This piece joins a height slide to a horizontal torch arm. It swivels on the slide and lets the arm run in and out. One per machine, 600 a year. The datum is the swivel axis at the upper face of the slide's post; the slide's body, behind it and to the left, rises 27 mm higher.

The slide's post below is 30 mm in diameter, with an 8.4 mm hole for an M8 screw that a lever nut tightens from underneath. The arm is an 18 mm bar, 33 mm to the right, with its centre level with the datum face. An 8 mm wide rack on its right side stands 12.5 mm from the arm's centre and also has to stop the arm rolling. The pinion's axis is vertical, 51.7 mm to the right and 6 mm forward. It needs a 17 mm bore from a face at height 14 mm, and a 6 mm bearing hole down to 9.5 mm below the datum.

Arm and torch weigh 2 kg, up to 160 mm ahead and 83 mm to one side of the bar. The arm must lock by hand.

Two upright bores and a level one, joined by little metal, make a good investment casting; machined from solid, most of the block would be chips. A356 keeps the weight on the slide low.

The swivel boss matches the 30 mm post. It is threaded M8, so the screw turns with the carrier, and its head is sunk in a 17 mm counterbore. The arm's sleeve is 28 mm in diameter and 50 mm long. With 20 N hanging 160 mm ahead, its front end carries 20 × 184 / 50 = 74 N. The sleeve stays 4 mm clear of the post.

The arm's bore is 18.1 mm. The rack's way is broached to 8.05 mm, so the rack itself is the key. A 24 mm housing takes the pinion. A 13 mm boss under the sleeve is tapped M6 for a hand screw that locks the arm.

CAD program (build123d, mm):

```python
"""Arm carrier."""

from typing import NamedTuple
from build123d import *

PITCH = {3: 0.5, 4: 0.7, 5: 0.8, 6: 1, 8: 1.25}
CLEAR = {3: 3.4, 4: 4.5, 5: 5.5, 6: 6.6, 8: 9}
SUNK_HEAD = 2.24  # ISO 10642 head, in thread diameters
COLUMN_D = 28
RACK_W = 8
RACK_H = 6
COLUMN_GROOVE = 1.5
ARM_D = 18
ARM_GROOVE = 2.5
TRIM_MODULE = 1
TRIM_TEETH = 14
TRIM_SHIFT = 0.2
TRIM_W = 10
TRIM_NOSE = 6
TRIM_BORE = 17
TRIM_HOUSING = 24
TRIM_BACK = 9.5
TRIM_MOUTH = 14
ARM_WAY = RACK_W + 0.05
RACK_ROOM = 0.3
TRIM_R = TRIM_MODULE * TRIM_TEETH / 2
COLUMN_RACK_TOP, ARM_RACK_TOP = COLUMN_D / 2 - COLUMN_GROOVE + RACK_H, ARM_D / 2 - ARM_GROOVE + RACK_H
HEIGHT_PINION, REACH_PINION = (top + TRIM_R + (TRIM_SHIFT - 1) * TRIM_MODULE for top in (COLUMN_RACK_TOP, ARM_RACK_TOP))
SWIVEL_D = 30
SWIVEL_HIGH = 15
SWIVEL_SEAT = 6.5
ARM_X, SLEEVE_D, SLEEVE_Y, REACH_Y, LOCK_Y, LOCK_BOSS = 33, 28, (-26, 24), -6, 13, 20
UP = (0, 0, 1)
DOWN = (0, 0, -1)
BACK = (0, 1, 0)
FRONT = (0, -1, 0)
ON_BASE = (Align.CENTER, Align.CENTER, Align.MIN)


def on(at, z=UP, x=None):
    """The place of a piece that stands at a point with its z along a direction."""
    return Plane(origin=at, z_dir=z, x_dir=x).location


def outline(points, plane=Plane.XY):
    with BuildSketch(plane) as sketch:
        with BuildLine():
            Polyline(*points, close=True)
        make_face()
    return sketch.sketch


def post(d, length, at, along=UP, mode=Mode.ADD):
    with Locations(on(at, along)):
        Cylinder(d / 2, length, align=ON_BASE, mode=mode)


def block(xs, ys, zs, mode=Mode.ADD):
    with Locations((min(xs), min(ys), min(zs))):
        Box(*(abs(b - a) for a, b in (xs, ys, zs)), align=Align.MIN, mode=mode)


def inside_corners(part):
    solid, corners = part.solid(), []
    for edge in solid.edges():
        normals = [face.normal_at(edge @ 0.5) for face in solid.faces() if edge in face.edges()]
        if len(normals) == 2 and normals[0].dot(normals[1]) < 0.98 and solid.is_inside(edge @ 0.5 + (normals[0] - normals[1]) * 0.1):
            corners.append(edge)
    return ShapeList(corners)


def blend(part, r):
    """Fillets every inside corner of a casting."""
    fillet(inside_corners(part), r)


class Bore(NamedTuple):
    """A hole. kind: plain, reamed, flat (flat floor), bored (flat floor, to a fit), pointed (ends in the drill's point), dot (the point of a spot drill), tapped (through), blind (tapped) or sunk (countersunk, for a screw of size d). lead: the chamfer at its mouth."""
    kind: str
    d: float
    depth: float
    at: tuple
    along: tuple = DOWN
    lead: float = 0

    @property
    def drill(self):
        return {"tapped": round(self.d - PITCH.get(self.d, 0) + 0.01, 1), "blind": round(self.d - PITCH.get(self.d, 0) + 0.01, 1), "sunk": CLEAR.get(self.d)}.get(self.kind, self.d)

    @property
    def drilled(self):
        return self.depth + (1.6 * PITCH[self.d] if self.kind == "blind" else 0)


def drill(bores):
    for bore in bores:
        r = bore.drill / 2
        wall = {"tapped": [(bore.d / 2, 0), (bore.d / 2, bore.depth), (0, bore.depth)],
                "blind": [(bore.d / 2, 0), (bore.d / 2, bore.depth), (r, bore.depth), (r, bore.drilled), (0, bore.drilled + 0.36 * r)],
                "pointed": [(r, 0), (r, bore.depth), (0, bore.depth + 0.6 * r)],
                "dot": [(r, 0), (0, bore.depth)],
                "sunk": [(SUNK_HEAD * bore.d / 2, 0), (r, SUNK_HEAD * bore.d / 2 - r), (r, bore.depth), (0, bore.depth)],
                }.get(bore.kind, [(r + bore.lead, 0), *[(r, bore.lead)] * (bore.lead > 0), (r, bore.depth), (0, bore.depth)])
        place = on(bore.at, bore.along)
        revolve(outline([(0, 0), *wall], Plane(place * Plane.XZ.location)), Axis(bore.at, bore.along), mode=Mode.SUBTRACT)


def trim_seat(mouth, along):
    """The pinion's room and the bearing of its nose."""
    return [Bore("bored", TRIM_BORE, TRIM_MOUTH + TRIM_W / 2 + 0.3, mouth, along, 0.4), Bore("reamed", TRIM_NOSE, TRIM_MOUTH + TRIM_BACK, mouth, along)]


CARRIER_BORES = ([Bore("reamed", ARM_D + 0.1, SLEEVE_Y[1] - SLEEVE_Y[0], (ARM_X, SLEEVE_Y[0], 0), BACK, 0.5), Bore("flat", 17, SWIVEL_HIGH - SWIVEL_SEAT, (0, 0, SWIVEL_HIGH)),
                  Bore("tapped", 8, SWIVEL_SEAT, (0, 0, 0), UP), Bore("tapped", 6, LOCK_BOSS - ARM_D / 2 + 1, (ARM_X, LOCK_Y, -LOCK_BOSS), UP)]
                 + trim_seat((ARM_X + REACH_PINION, REACH_Y, TRIM_MOUTH), DOWN))


def carrier_casting():
    with BuildPart() as part:
        post(SWIVEL_D, SWIVEL_HIGH, (0, 0, 0))
        block((0, ARM_X), (-10, 10), (0, 11))
        post(SLEEVE_D, SLEEVE_Y[1] - SLEEVE_Y[0], (ARM_X, SLEEVE_Y[1], 0), FRONT)
        with BuildSketch(Plane.XZ.offset(-SLEEVE_Y[1])):
            with Locations((ARM_X + ARM_RACK_TOP - 4, 0)):
                RectangleRounded(17, 15, 3)
        extrude(amount=SLEEVE_Y[1] - SLEEVE_Y[0])
        post(TRIM_HOUSING, TRIM_MOUTH + TRIM_BACK, (ARM_X + REACH_PINION, REACH_Y, TRIM_MOUTH), DOWN)
        post(13, LOCK_BOSS, (ARM_X, LOCK_Y, 0), DOWN)
        blend(part, 1)
    return part.part


with BuildPart() as part:
    add(carrier_casting())
    drill(CARRIER_BORES)
    block((ARM_X, ARM_X + ARM_RACK_TOP + RACK_ROOM), SLEEVE_Y, (-ARM_WAY / 2, ARM_WAY / 2), Mode.SUBTRACT)

result = part.part
```
